Arm links on a subsea manipulator sit on hexagonal shaft ends. I need the small piece that goes under the screw and keeps a link from sliding off.

Taking the link's outer face as datum, the shaft's end lies 0.2 mm below it. The hexagon is 38 mm across flats and has an M10 thread in its middle; the screw's head is 16 mm across. In the tightest place the piece lies on the floor of a slot, where the flat part is 51 mm wide.

At the shoulder the shaft is upright, and the whole moving arm with its load hangs here: 72 kg, or 0.7 kN. Sea water all round. We use ten a year.

It is a thick washer that must reach past the hexagon and rest on the link. The hexagon's corners lie 21.9 mm from the axis. A 50 mm disc overlaps the link by 3 mm at the corners and 6 mm at the flats, and still lies flat on the 51 mm slot floor.

The bore is 11 mm for the M10 screw. At 5 mm thick the disc is stiff under the arm's 0.7 kN. When the screw is drawn tight it can dish by only 0.2 mm before it lands on the shaft's end, so the screw can't bend it far.

I turn it from 316 bar and drill it, because a plain round part needs no other machine. Stainless steel matches the screw and needs no coating that the head would scrape off. A 1.5 mm chamfer on the outer edge keeps hoses from catching.

The model, in build123d:

```python
"""Large cap."""

from collections import namedtuple
from build123d import *

CLEARANCE = {4: 4.5, 5: 5.5, 6: 6.6, 8: 9, 10: 11, 12: 13, 16: 17.5, 20: 22}
Vane = namedtuple("Vane", "name bore hub high journal barrel spigot step flange boss top bush seal sensor blade root corner lug bolt circle tail tail_wide grip screw dowel port hexagon cheek")
LARGE = Vane(name="Large", bore=110, hub=58, high=46, journal=45, barrel=154, spigot=114, step=12, flange=15, boss=84, top=62, bush=(50, 20), seal=(55, 7), sensor=72,
             blade=14, root=10.5, corner=6.5, lug=24, bolt=(10, 100), circle=134, tail=122, tail_wide=64, grip=84, screw=(10, 94, 22), dowel=(10, 112), port=24, hexagon=38, cheek=18)
CAP_THICK = 5


def core(bore):
    return round(bore.d - bore.pitch + 0.001, 1) if bore.thread else bore.d


def drill(bores):
    """Takes the holes out of the part that is being built."""
    cutters = []
    for bore in bores:
        mouth = Plane(bore.at, z_dir=bore.along)
        for d, depth in {(core(bore), bore.depth), (bore.d, bore.thread)}:
            if depth:
                cutters.append(Solid.make_cylinder(d / 2, depth + 1, mouth.offset(-1)))
    add(cutters, mode=Mode.SUBTRACT)


def outline(points, plane=Plane.XY):
    """A face through (u, v) points; a third number rounds that corner."""
    with BuildSketch(plane) as sketch:
        Polygon(*[p[:2] for p in points], align=None)
        for u, v, *radius in points:
            if any(radius):
                fillet(sketch.vertices().sort_by_distance((u, v))[0], radius[0])
    return sketch.sketch


def spin(profile):
    """Revolves (radius, z) points about z."""
    revolve(outline(profile, Plane.XZ), Axis.Z)


def cap_profile(vane):
    r, bore = vane.hexagon / 2 + 6, CLEARANCE[vane.screw[0]] / 2
    return [(bore, 0), (r, 0), (r, CAP_THICK - 1.5), (r - 1.5, CAP_THICK), (bore, CAP_THICK)]


profile = cap_profile(LARGE)
holes = ()

with BuildPart() as piece:
    spin(profile)
    if holes:
        drill(holes)

result = piece.part
```
